- Carries both jaws of a gripper on balls, so that they slide along x without play.
- Datum: centre of its seat under the body; depths go down.
- Body: four M3 screws at (±17.5, ±5.3) reach 3 below the seat; 3 mm dowels at (9, 5.5) and (-9, -5.5).
- Jaws: each slide is 23.7 long and 13.5 wide, its top 3.6 down and its underside 9 down. Its middle runs between 14 and 19 mm from the centre.
- Balls: 3 mm, seven a row, centres at y ±7, 6.3 down.
- Levers, 5 thick, reach from above into the jaws, their tips moving between x 11.5 and 16.5 on each side.
- A 2.5 mm pin at x ±21.5 must hang into each jaw to retain it.
- Load: each jaw tilts with 2.5 N m, up to 70 N on an end ball.
- Room: screw heads of 5.5 mm pass beside it on a 31 mm square.
- 2,000 a year.

The balls decide the material: 70 N on a 3 mm ball needs a hard track. I take stainless 420, mill it soft, induction-harden only the legs, and grind seat and raceways afterwards. The web stays soft for its threads and pressed pins.

The raceways are gothic arches of 1.6 radius touching the ball at 45°, so the two rows together carry load up, down and sideways. Their ends flare by 0.2 to let the balls in.

Open jaws reach 30.8 mm from the centre, hence a length of 62. A width of 24 passes between the screw heads and leaves legs 4.75 thick beside a 14.5 x 6 channel. The web above is 3 thick. An end ball pushes outward with 49 N, 4.8 mm below the web's middle; over one ball pitch that bends it to about 47 MPa.

Two windows, 11 x 5.8, let the levers through. The dowel holes are 3.02, a slip fit, so the guide lifts off the body.

The part in CadQuery (millimetres):

```python
"""Guide rail. z = 0 is its underside and z points up; the seat under the body lies at z = 9."""

from math import radians, sin
import cadquery as cq

LEAD_IN = 0.3
RAIL_H = 9
RAIL_L, RAIL_W, RAIL_EDGE = 62, 24, 0.3
SIDE_GROOVE_Z, SIDE_GROOVE_R, SIDE_GROOVE_DEPTH = 4.3, 1, 0.35
CHANNEL_W, CHANNEL_H = 14.5, 6
BALL_D = 3
BALL_Y, BALL_Z = 7, 2.7  # ball centres, from the rail's underside
ARCH_R, CONTACT = 1.6, 45  # gothic-arch raceways: the full grip at the finger tips puts 70 N and 2.0 GPa on the end balls, and 3.9 GPa would dent them
ARCH_OFFSET = (ARCH_R - BALL_D / 2) * sin(radians(CONTACT))  # from a ball's centre to that of a flank, across and up
RACE_LEAD_IN, RACE_LEAD_L = 0.2, 0.6  # at both ends of each raceway
WINDOW_L, WINDOW_W, WINDOW_R = 11, 5.8, 1.6  # for the levers
RAIL_SCREWS = [(sx * 17.5, sy * 5.3) for sx in (1, -1) for sy in (1, -1)]
RAIL_DOWELS = [(s * 9, s * 5.5) for s in (1, -1)]
PIN_PRESS = 0.02
PIN_SLIP_D = 3.02
STOP_PIN_X = 21.5
STOP_PIN_D = 2.5
PIVOT_X = 14


def turned(*points):
    """The solid of a half section (radius, z) about z."""
    return cq.Workplane("XZ").polyline(points).close().revolve(360, (0, 0, 0), (0, 1, 0))


def through(d, depth, mouth=LEAD_IN):
    """A through hole from z = 0 down, with a lead-in at its mouth."""
    return turned((0, 0), (d / 2 + mouth, 0), (d / 2, -mouth), (d / 2, -depth), (0, -depth))


def raceway(length, way):
    """A gothic arch along x, round balls whose centres lie on that axis. Its apex looks toward way along y, and its ends flare."""
    end, mouth = length / 2, ARCH_R + RACE_LEAD_IN
    flank = turned((0, -end), (mouth, -end), (ARCH_R, RACE_LEAD_L - end), (ARCH_R, end - RACE_LEAD_L), (mouth, end), (0, end))
    upper, lower = [
        cq.Workplane(obj=flank.val().moved(cq.Location(cq.Plane(
            origin=(0, -way * ARCH_OFFSET, s * ARCH_OFFSET), xDir=(0, -way, 0), normal=(1, 0, 0)
        ))))
        for s in (1, -1)
    ]
    return upper.intersect(lower)


rail = (
    cq.Workplane("XY")
    .box(RAIL_L, RAIL_W, RAIL_H, centered=(True, True, False))
    .edges("#Z")
    .chamfer(RAIL_EDGE)
)

channel = (
    cq.Workplane("YZ")
    .center(0, CHANNEL_H / 2)
    .rect(CHANNEL_W, CHANNEL_H)
    .extrude(RAIL_L / 2, both=True)
)
side_grooves = (
    cq.Workplane("YZ")
    .pushPoints([(s * (RAIL_W / 2 + SIDE_GROOVE_R - SIDE_GROOVE_DEPTH), SIDE_GROOVE_Z) for s in (1, -1)])
    .circle(SIDE_GROOVE_R)
    .extrude(RAIL_L / 2, both=True)
)
rail = rail.cut(channel).cut(side_grooves)

for s in (1, -1):
    rail = rail.cut(raceway(RAIL_L, s).translate((0, s * BALL_Y, BALL_Z)))

window = (
    cq.Workplane("XY", origin=(0, 0, CHANNEL_H))
    .rect(WINDOW_L, WINDOW_W)
    .extrude(RAIL_H - CHANNEL_H)
    .edges("|Z")
    .fillet(WINDOW_R)
)
for x in (PIVOT_X, -PIVOT_X):
    rail = rail.cut(window.translate((x, 0, 0)))
# a lead-in round the mouth of each window
rail = (
    rail.faces(">Z")
    .edges(cq.selectors.BoxSelector(
        (-PIVOT_X - WINDOW_L, -WINDOW_W, RAIL_H - 0.1), (PIVOT_X + WINDOW_L, WINDOW_W, RAIL_H + 0.1)
    ))
    .chamfer(LEAD_IN)
)

for x in (STOP_PIN_X, -STOP_PIN_X):
    rail = rail.cut(through(STOP_PIN_D - PIN_PRESS, RAIL_H - CHANNEL_H, 0.15).translate((x, 0, RAIL_H)))
for x, y in RAIL_SCREWS:
    rail = rail.cut(through(3, RAIL_H - CHANNEL_H, 0.15).translate((x, y, RAIL_H)))
for x, y in RAIL_DOWELS:
    rail = rail.cut(through(PIN_SLIP_D, RAIL_H - CHANNEL_H).translate((x, y, RAIL_H)))

result = rail
```
